A rack cabinet's end frame has two uprights, 1,440 high and 118 deep, with outer faces 600 apart. This piece joins them at top and bottom. The uprights' ends are notched 3 mm deep from 9 mm inside their outer faces, and their side walls are 2 thick. At least 1,422.4 must stay clear between the two members. Beyond the frame there is 38 mm of free depth at the bottom and more at the top. Along both sides, though, the 35 mm lips of base and cover lie against the frame's ends. Anything that reaches past them must use their slots, which are 7 wide, centred 56 either side of the member's centre line, and run from the lips' inner edges to 292 from its middle.

From the member's centre, with positive toward the door, M8 bolts pass at ±283 across and -17 and +11 in depth. A 12 mm foot stem passes at ±256 and +48. Cables need a 324 x 60 window centred at +7. A side push on the cabinet puts 125 N on the frame's top, about 45 N·m at each corner. Indoors, 8,000 a year.

A flat 118 x 3 strip would see 45 N·m on 177 mm³, about 250 MPa, and yield. Folding its long edges into 25 mm flanges brings the member down to about 44 MPa in S235. The flanges point out of the frame. Inward they would leave only 1,390 clear; outward, 1,434 remains.

The channel is 582 long and lies in the uprights' notches. Tongues 106 wide run on 7 mm at each end, up to the uprights' side walls, and close their ends.

The blank is punched on a turret with its window, then folded. The 14 mm stem holes come within a millimetre of the flange and cut into the bend, so they are drilled after folding to stay round. The member is welded to the uprights in a jig, and the frame is coated whole.

The part in OpenSCAD (millimetres):

```openscad
// Cross member. x across the cabinet, y toward the door, z into base or cover. It runs on under the uprights, and its tongues close their ends.

$fn = 96;

WIDTH = 600;
FRAME_T = 2;
CROSS_T = 3;
// cable entries, in line through roof, cross members and base
ENTRY_L = 324;
ENTRY_W = 60;
ENTRY_Y = -325;
FOOT_Y = 366;
FOOT_X = 256;
STEM_HOLE = 14;
FRAME_Y = 318;
FRAME_D = 118;
CROSS_H = 25;
CROSS_L = 582;
BOLT_X = 283;
BOLT_Y = 315;
BOLT_PITCH = 28;
M8_HOLE = 9;
TONGUE_W = FRAME_D - 4 * CROSS_T;
BOTH = [1, -1];
eps = 0.01;

function row(count, pitch) = [for (k = [0 : count - 1]) (k - (count - 1) / 2) * pitch];

BOLT_YS = [for (y = row(2, BOLT_PITCH)) BOLT_Y + y];
CROSS_BOLTS = [for (s = BOTH, y = BOLT_YS) [s * BOLT_X, y - FRAME_Y]];
CROSS_FEET = [for (s = BOTH) [s * FOOT_X, FOOT_Y - FRAME_Y]];
CROSS_ENTRY = [0, -ENTRY_Y - FRAME_Y];

// A rectangle standing on y = 0, with its two lower corners rounded.
module trough(span, high, r) {
    hull() {
        for (s = BOTH)
            translate([s * (span / 2 - r), r])
                circle(r);
        translate([-span / 2, r])
            square([span, high - r]);
    }
}

// A folded channel, with an inside radius of one thickness.
module folded(t, length, span, high) {
    rotate([90, 0, 90])
        linear_extrude(length, center = true)
            difference() {
                trough(span, high, 2 * t);
                translate([0, t])
                    trough(span - 2 * t, high - t + eps, t);
            }
}

module holes(places, d) {
    for (p = places)
        translate(p)
            cylinder(h = 2 * CROSS_H, d = d, center = true);
}

module cross_member() {
    difference() {
        union() {
            folded(CROSS_T, CROSS_L, FRAME_D, CROSS_H);
            translate([0, 0, CROSS_T / 2])
                cube([WIDTH - 2 * FRAME_T, TONGUE_W, CROSS_T], center = true);
        }
        translate(CROSS_ENTRY)
            cube([ENTRY_L, ENTRY_W, 4 * CROSS_T], center = true);
        holes(CROSS_BOLTS, M8_HOLE);
        holes(CROSS_FEET, STEM_HOLE);
    }
}

cross_member();
```
